This is the side wall of a stair carrier's hull, 120 a year, left and right. Measure from the drive axle, aft and up.

- Drive shaft 35 mm; its bearing has four M12 bolts on a 92 mm square and brings 4.9 kN. A toothed wheel, 112 mm radius at its roots and 128 at its tips, turns beside the wall and needs guarding. The rubber track that it drives wraps it from 114 mm radius outward and covers the teeth there.
- Idler axle 1,365.25 aft: its end is 20 high and 24.92 wide, and slides 30 forward and 25 aft.
- A 16 mm rod crosses at 195.3 aft, 43.3 down.
- Belly 86 down, deck 170 up. Ahead of 72.6 aft the deck falls 20 degrees to the nose, 75 forward.
- Tail controls reach 1,458 aft and need protection from steps.
- An 80 mm fan with M5 screws on a 71.5 square sits 307.6 aft, 12 down; its air leaves near 123 aft, 47 to 103 up.
- Batteries centred 631 and 950 aft need 5.7 cm² of vent low and high.

I keep the wall flat, so one laser-cut profile in 6 mm S355 serves both sides.

The idler slot is 79.9 by 20.8 mm. Its ends are the travel stops, and 0.8 mm of height lets the axle slide without turning. The shaft passes a 50 mm hole among four 13.5 mm bolt holes.

Around the drive axle the outline swells to 115 mm radius, just past the track's inner face, and carries on 85 mm aft to close the wheel's side. At the tail the wall runs to 1,462.6 mm, 5 mm beyond the controls, with 20 mm corner radii.

All vents are slots 8 mm high: five for the fan, five for its outgoing air, and two low and two high for the batteries. Each pair of battery slots gives about 9.3 cm² against the 5.7 asked. The cross rod gets a 16.4 mm hole.

The model, in build123d:

```python
"""Hull wall, drawn with x aft and y up.

The origin lies on the ground, midway between the axles; the drive axle is at (-682.625, 143).
"""

import math
from build123d import *

SIDES = (1, -1)  # left, right
PITCH, LINKS, TEETH = 63.5, 55, 12
WHEELBASE = (LINKS - TEETH) * PITCH / 2
AXLE_Z = 143  # the track's radius over its tread bars
DRIVE_Y, IDLER_Y = -WHEELBASE / 2, WHEELBASE / 2
ARM_L = 200
ARM_FALL = 12.5
TORQUE_ROD_D = 16
TORQUE_ROD_AT = (DRIVE_Y + ARM_L * math.cos(math.radians(ARM_FALL)), AXLE_Z - ARM_L * math.sin(math.radians(ARM_FALL)))
DECK_TOP = 319
DECK_T = 6
DECK_Z = DECK_TOP - DECK_T
HOOD_Y = -610
HOOD_ANGLE = 20
CLEARANCE = 57
PLATE = 6
NOSE_Y = DRIVE_Y - 75
CHEEK_Y, CHEEK_R = 780, 20  # the walls run on past the rear panel and guard its controls from the tracks and from steps
GUARD_R, GUARD_L = 115, 85  # hull wall and beam close both sides of the sprocket
VENT_L, VENT_W, VENT_PITCH = 60, 8, 14
BATTERY_VENTS_Z = (104, 286)  # both walls together give 18.6 cm2 in and 18.6 out, where EN 62485 asks for 11.4 each
MOTOR_VENTS = [(-560, 190 + VENT_PITCH * k) for k in range(5)]  # the fans' air leaves beside the reducers
FAN_AT = (-375, 131)
FAN_BORE = 76
FAN_HOLES = 71.5
SHAFT_HOLE = 50
AXLE_PLAY = 0.08
B6205 = dict(bore=25, od=52, w=15, rim=33.6, groove=55, slot=2.15)
PILOT_PLAY = 0.4
IDLER_FLATS = 20
SLOT_PLAY = 0.8
TENSION = (-30, 25)  # in to fit the track, out to take up 1.4 % of its length
BATTERIES_Y = (-52, 267)
THREAD = {3: (0.5, 2.5, 3.4), 5: (0.8, 4.2, 5.5), 6: (1, 5, 6.6), 8: (1.25, 6.8, 9), 10: (1.5, 8.5, 11), 12: (1.75, 10.2, 13.5)}
UCF_E = 92  # bolt spacing


def clear(d):
    """Radius of the clearance hole for a screw."""
    return THREAD[d][2] / 2


BEARING_BOLTS = [(DRIVE_Y + y, AXLE_Z + z) for y in (-UCF_E / 2, UCF_E / 2) for z in (-UCF_E / 2, UCF_E / 2)]
FAN_SCREWS = [(u * FAN_HOLES / 2, v * FAN_HOLES / 2) for u in SIDES for v in SIDES]
GUARD_AT = (DRIVE_Y + GUARD_L / 2, AXLE_Z)
SLOT_AT, SLOT_L = (IDLER_Y + sum(TENSION) / 2, AXLE_Z), TENSION[1] - TENSION[0] + B6205["bore"] - AXLE_PLAY

nose_top = DECK_Z - (HOOD_Y - NOSE_Y) * math.tan(math.radians(HOOD_ANGLE))
with BuildPart() as wall:
    with BuildSketch() as outline:
        Polygon((NOSE_Y, CLEARANCE), (CHEEK_Y, CLEARANCE), (CHEEK_Y, DECK_Z), (HOOD_Y, DECK_Z), (NOSE_Y, nose_top), align=None)
        fillet(outline.vertices().group_by(Axis.X)[-1], CHEEK_R)
        with Locations(GUARD_AT):
            SlotCenterToCenter(GUARD_L, 2 * GUARD_R)
        with Locations(*MOTOR_VENTS, *[(y, z) for y in BATTERIES_Y for z in BATTERY_VENTS_Z]):
            SlotOverall(VENT_L, VENT_W, mode=Mode.SUBTRACT)
        with Locations(FAN_AT):
            for k in range(-2, 3):
                with Locations((0, k * VENT_PITCH)):
                    SlotOverall(round(math.sqrt(FAN_BORE ** 2 - (2 * k * VENT_PITCH) ** 2)), VENT_W, mode=Mode.SUBTRACT)
            with Locations(*FAN_SCREWS):
                Circle(clear(5), mode=Mode.SUBTRACT)
        with Locations(TORQUE_ROD_AT):
            Circle((TORQUE_ROD_D + PILOT_PLAY) / 2, mode=Mode.SUBTRACT)
        with Locations((DRIVE_Y, AXLE_Z)):
            Circle(SHAFT_HOLE / 2, mode=Mode.SUBTRACT)
        with Locations(*BEARING_BOLTS):
            Circle(clear(12), mode=Mode.SUBTRACT)
        with Locations(SLOT_AT):
            RectangleRounded(SLOT_L, IDLER_FLATS + SLOT_PLAY, 3, mode=Mode.SUBTRACT)
    extrude(amount=PLATE)

result = wall.part
```
